- Closes a folding drone's hull from below and carries the lower ends of both rear arm hinges.
- Datum: centre line, y aft, z = 0 at the hull's lower rim; the floor is at z = -10.5.
- Hinge pins: 3 mm, at (±35, 46), ending at z = -2.3. Each holds a fixed hexagonal cam, 10.5 x 8.3 x 1.8 mm less 0.9 mm off one tip, with its underside at z = 1.5, which must not turn under 0.17 N m. A 6 mm clip lies below it. The arm turns above z = 3.7.
- Each pin end pushes sideways with 16 N at full thrust.
- Hull fixing points: (±30.3, 33.8) and (±30.3, 57) at z = 3.3; (±10.5, -16) at z = 0.
- Carries a 2 W video board and the battery tray on points (±14, 14) and (±14, 54) at z = 2.1, and an 8 mm square camera looking down at (0, 65).
- The tray's underside is at z = 8.5; its rear end, at y = 85.6, rests on this part.
- The hull's tail is open for the battery, 37.5 mm wide at the rim. This part closes it below the battery, whose underside is at z = 9.8.
- A finger must reach the battery latch at (0, 81) and the battery's pull lip, 15 mm wide, at y = 88.2 to 89.9 and down to z = 0.5. The battery slides out aft, lip and all.
- The tail stands on rubber feet, 8 mm across and 2.2 mm high, at (±14.5, 80), over the way to two hull screws.
- 50,000 a year.

Most of this part is a lid, but two spots are bearings. I mould both in one piece of ABS, so the pins' spacing comes from the tool.

The lid is a tray 3.5 mm deep with a 1.2 mm floor. Beside it, ears 3.3 mm thick reach out under the hinges. A hexagonal pocket in each ear keys the cam, and a boss below gives the pin a 3.06 mm bore. With about 2.6 mm of bearing length, 16 N makes 2 MPa.

Six screws hold the lid from below, with 1.3 mm of plastic under each head. Four of them flank the hinges, where the load is.

Sixteen slots, 15 x 1.6 mm, let air to the video board. The finger opening is 17 mm wide and runs out at the tail. Hollow posts carry the feet; each has a 4.2 mm driver's hole, which the foot then covers.

CAD program (FreeCAD, mm):

```python
"""Belly cover with its ears. Here z = 0 is the ground under the standing drone; the brief's z = 0 lies at KEEL."""

import math
import FreeCAD as App
import Part
from FreeCAD import Vector

WALL = 1.2
DRAFT = 1.0
RIB_DRAFT = 0.6
LEAD_IN = 0.3
PILOT = 1.3
CLEAR = 2.0
WELL = 3.7
BOSS = 4.0
GRIP = 1.3  # plastic under a screw's head
KEEL = 10.5  # lower edge of the hull
WAIST = 4  # where the nose section meets the tail section
BROW = 70  # height at which the upper outlines hold
TAIL_PLANS = [(KEEL, [(27, WAIST + 1), (27, 58, 120), (21.6, 87, 3), (0, 91.3, 55)]),
              (BROW, [(23.8, WAIST), (23.8, 52, 300), (20.1, 86, 3), (0, 90.2, 55)])]
MOUTH = 18.3  # half width of the battery's opening in the tail
SHELL_SCREWS = [(s * x, y) for x, y in ((27, -69), (29.5, -54), (27.9, -16), (14.5, 80)) for s in (1, -1)]
BRACKET_PLAN = [(22, 26.5), (39.7, 33.8, 1.5), (43.2, 58, 1.5), (22, 65.5)]
BRACKET_SCREWS = [(30.3, 33.8), (30.3, 57)]
BELLY = 7  # underside of the belly cover
BELLY_PLAN = [(22, -22.5, 2), (22.1, WAIST + 1.2), (26.9, WAIST + 1.2), *TAIL_PLANS[0][1][1:]]
BELLY_SCREWS = [(s * x, y) for x, y in BRACKET_SCREWS for s in (1, -1)]
FINGER_HALF, FINGER_Y = 8.5, 72.5  # opening in the belly under the battery's latch
FEET = SHELL_SCREWS[6:]  # they cover the driver's way to the rear screws
FOOT_D, FOOT_H, DRIVER_WAY = 8, 2.2, 4.2
SWEEP = 30
REAR_PIN = (35, 46, KEEL)
PIN_FOOT = -2.3
PIN_BORE = 3.06
CLIP_D = 6
CLIP_H = 0.4
CAM_AF, CAM_LONG, CAM_FLAT, CAM_BASE = 8.3, 10.5, 6.4, 1.8  # a stretched hexagon, which enters its pocket only the right way round
SHELF = 3.3
CAM_FLOOR = SHELF - CAM_BASE
TRAY_Z, TRAY_END = 19, 85.6
SOCKET_SCREWS = [(10.5, -16), (-10.5, -16)]
TRAY_SCREWS = [(s * 14, y) for y in (14, 54) for s in (1, -1)]
VIDEO_AT = (0, 34, 12.6)
FLOW_Y = 65
UP = Vector(0, 0, 1)


def both(half):
    """A whole outline from its port half."""
    return [*half, *[(-c[0], *c[1:]) for c in reversed(half) if c[0]]]


def oblong(x0, x1, y0, y1, radius=0.0):
    return [(x0, y0, radius), (x1, y0, radius), (x1, y1, radius), (x0, y1, radius)]


def centred(x, y, length, width, radius=0.0):
    return oblong(x - length / 2, x + length / 2, y - width / 2, y + width / 2, radius)


def slope(height, degrees):
    return abs(height) * math.tan(math.radians(degrees))


def outline(corners, inset=0.0, z=0.0):
    """The closed wire through corners at height z, moved inward by inset."""
    points = [Vector(c[0], c[1], z) for c in corners]
    hand = math.copysign(1, sum(a.x * b.y - a.y * b.x for a, b in zip(points, points[1:] + points[:1])))
    bends = []
    for k, point in enumerate(points):
        come = (point - points[k - 1]).normalize()
        go = (points[(k + 1) % len(points)] - point).normalize()
        point = point + Vector(-come.y - go.y, come.x + go.x, 0) * (hand * inset / (1 + come.dot(go)))
        if len(corners[k]) > 2 and corners[k][2]:
            radius = max(corners[k][2] - inset * math.copysign(1, hand * come.cross(go).z), 0.25)
            half = come.getAngle(go) / 2
            reach = radius * math.tan(half)
            bends.append((point - come * reach, point + (go - come).normalize() * (radius / math.cos(half) - radius), point + go * reach))
        else:
            bends.append((point,))
    edges = []
    for bend, following in zip(bends, bends[1:] + bends[:1]):
        if len(bend) > 1:
            edges.append(Part.Arc(*bend).toShape())
        edges.append(Part.LineSegment(bend[-1], following[0]).toShape())
    return Part.Wire(edges)


def prism(corners, z0, z1, draft=DRAFT, inset=0.0):
    """The outline holds at z0 and narrows by draft toward z1."""
    if not draft:
        return Part.Face(outline(corners, inset, z0)).extrude(Vector(0, 0, z1 - z0))
    return Part.makeLoft([outline(corners, inset, z0), outline(corners, inset + slope(z1 - z0, draft), z1)], True, True)


def post(at, z0, z1, d, draft=0.0):
    """A round of diameter d at z0, narrowing by draft toward z1."""
    base, way, height = Vector(at[0], at[1], z0), Vector(0, 0, math.copysign(1, z1 - z0)), abs(z1 - z0)
    if draft:
        solid = Part.makeCone(d / 2, d / 2 - slope(height, draft), height, base, way)
    else:
        solid = Part.makeCylinder(d / 2, height, base, way)
    return solid.rotated(base, UP, 53.13)  # keeps the seam off the other features' edges


def turned(at, profile):
    """A solid of revolution about the upright through at; profile is (radius, z)."""
    points = [Vector(at[0] + 0.6 * r, at[1] + 0.8 * r, z) for r, z in profile]
    return Part.Face(Part.makePolygon(points + points[:1])).revolve(Vector(at[0], at[1], 0), UP, 360)


def bore(at, mouth, floor, d):
    """A hole with a lead-in at its mouth."""
    lead = math.copysign(LEAD_IN, floor - mouth)
    return turned(at, [(0, mouth), (d / 2 + LEAD_IN, mouth), (d / 2, mouth + lead), (d / 2, floor), (0, floor)])


def boss(at, tip, root, d=BOSS, draft=RIB_DRAFT):
    """A drafted boss of diameter d at its tip."""
    return post(at, tip, root, d, -draft)


def block(x0, x1, y0, y1, z0, z1):
    return Part.makeBox(x1 - x0, y1 - y0, z1 - z0, Vector(x0, y0, z0))


def pair(*solids):
    """Port features and their starboard twins."""
    return [*solids, *Part.makeCompound(list(solids)).mirror(Vector(0, 0, 0), Vector(1, 0, 0)).Solids]


def tower(at, seat, root, well=WELL, grip=GRIP, wall=1.05):
    """A hollow screw tower from root to seat: its outside, and the well for the screw's head."""
    way = math.copysign(1, seat - root)
    return boss(at, seat, root, well + 2 * wall), boss(at, seat - way * grip, root - way * 2, well)


def cam_plan():
    return [(s * x, s * y, 0.5) for s in (1, -1) for x, y in ((CAM_LONG / 2, 0), (CAM_FLAT / 2, CAM_AF / 2), (-CAM_FLAT / 2, CAM_AF / 2))]


def cam_pocket(mouth, floor, play):
    """The pocket that keys a detent cam, with its lead-in."""
    levels = ((-LEAD_IN, mouth), (0, mouth + math.copysign(LEAD_IN, floor - mouth)), (slope(floor - mouth, 0.8), floor))
    return Part.makeLoft([outline(cam_plan(), inset - play / 2, z) for inset, z in levels], True, True)


def hinge_foot():
    """The boss under the port rear hinge, and what is cut out of its seat for the fixed cam, the clip and the pin's foot."""
    floor = CAM_FLOOR - CLIP_H - 0.2
    cuts = [cam_pocket(SHELF, CAM_FLOOR, 0.1), post((0, 0), floor, CAM_FLOOR + 0.1, CLIP_D + 0.6), bore((0, 0), floor, PIN_FOOT - 1, PIN_BORE)]
    return arm_place(boss((0, 0), PIN_FOOT - 0.1, 0.1, 6, 30)), [arm_place(s) for s in cuts]


def arm_place(shape):
    """Moves a shape into the frame of the port rear arm, on its hinge pin."""
    return shape.rotated(Vector(0, 0, 0), UP, SWEEP).translated(Vector(*REAR_PIN))


def ear_plan():
    return [(25.2, 27.9), *BRACKET_PLAN[1:3], (25.2, 64.3)]


def belly_body(inset=0.0):
    return Part.makeLoft([outline(both(BELLY_PLAN), inset + 0.9, BELLY + inset), outline(both(BELLY_PLAN), inset - 0.26 * inset, KEEL + inset)], True, True)


def belly_sill():
    """Closes the hull's tail under the battery."""
    curve = both([(MOUTH + 0.15, 80), (MOUTH + 0.15, 87.3), (0, 91.1, 55)])
    lower = prism(curve, KEEL, BELLY, -DRAFT).common(belly_body(0.3).cut(block(-30, 30, 70, 95, KEEL, 20)))
    sill = prism(curve, KEEL, TRAY_Z + 1, DRAFT).fuse(lower)
    return sill.cut(prism(both([(25, 75), (25, 84.2), (0, 89.4, 55)]), BELLY, TRAY_Z + 2, -RIB_DRAFT))


def finger_way(more=0.0, z0=BELLY - 1, z1=TRAY_Z + 2):
    return prism(oblong(-FINGER_HALF, FINGER_HALF, FINGER_Y, 100, 3), z0, z1, RIB_DRAFT, slope(z0 - BELLY + 1, RIB_DRAFT) - more)


def slot(x, y, length=15, width=1.6):
    """A cooling slot along y, centred on x, y."""
    z, r, h = BELLY - 1, width / 2, (length - width) / 2
    a, b = Vector(x + r, y - h, z), Vector(x + r, y + h, z)
    c, d = Vector(x - r, y + h, z), Vector(x - r, y - h, z)
    wire = Part.Wire([Part.LineSegment(a, b).toShape(), Part.Arc(b, Vector(x, y + h + r, z), c).toShape(),
                      Part.LineSegment(c, d).toShape(), Part.Arc(d, Vector(x, y - h - r, z), a).toShape()])
    return Part.Face(wire).extrude(Vector(0, 0, 3))


shelf = KEEL + SHELF
foot, foot_cuts = hinge_foot()
belly = belly_body().cut(belly_body(WALL))
belly = belly.fuse(belly_sill()).removeSplitter()
# a finger goes in here, from below or behind, to the battery's latch and lip; the walls round it carry the tray's end
belly = belly.fuse(finger_way(WALL, BELLY + 0.5, TRAY_Z).common(block(-20, 20, 60, TRAY_END + 2.7, 0, 30))).removeSplitter()
belly = belly.cut(finger_way())
# ears that carry the rear hinges, each with a boss for the pin's foot
ear_root = prism(oblong(25.1, 28, 27.8, 64.4), BELLY, KEEL + 0.2, 0).common(belly_body(0.3))
belly = belly.multiFuse(pair(prism(ear_plan(), KEEL, shelf), ear_root, foot)).removeSplitter()
belly = belly.cut(pair(*foot_cuts, *[boss(at, shelf - GRIP, KEEL - 1, WELL) for at in BRACKET_SCREWS]))
# feet, posts for video module and tray, seat for the downward camera, front screw towers
fronts = [tower(at, KEEL, BELLY + 0.5) for at in SOCKET_SCREWS]
belly = belly.multiFuse(
    [post(at, FOOT_H, BELLY + 0.5, FOOT_D + 0.6, -8) for at in FEET] + [boss(at, VIDEO_AT[2], BELLY + 0.5) for at in TRAY_SCREWS]
    + [t[0] for t in fronts] + [prism(centred(0, FLOW_Y, 10.6, 10.6, 0.4), BELLY + 0.5, BELLY + 4, 0)]).removeSplitter()
belly = belly.cut(
    [post(at, FOOT_H + WALL, BELLY + 2, FOOT_D - 1.5, -8) for at in FEET] + [post(at, BELLY + 0.9, 20, PILOT) for at in TRAY_SCREWS] + [t[1] for t in fronts]
    + [post(at, 0, BELLY, DRIVER_WAY) for at in FEET] + [post(at, 5, 20, CLEAR) for at in SOCKET_SCREWS + BELLY_SCREWS]
    + [prism(centred(0, FLOW_Y, 8.2, 8.2), BELLY + WALL, BELLY + 5, 0), post((0, FLOW_Y), 5, 12, 5.3)])
# cooling slots
belly = belly.cut([slot(3.6 * (k - 2.5), y) for y in (24, 43) for k in range(6)]
                  + [slot(x, y) for x in (-20, 20) for y in (34 - 9.5, 34 + 9.5)])

result = belly.removeSplitter()
Part.show(result)
```
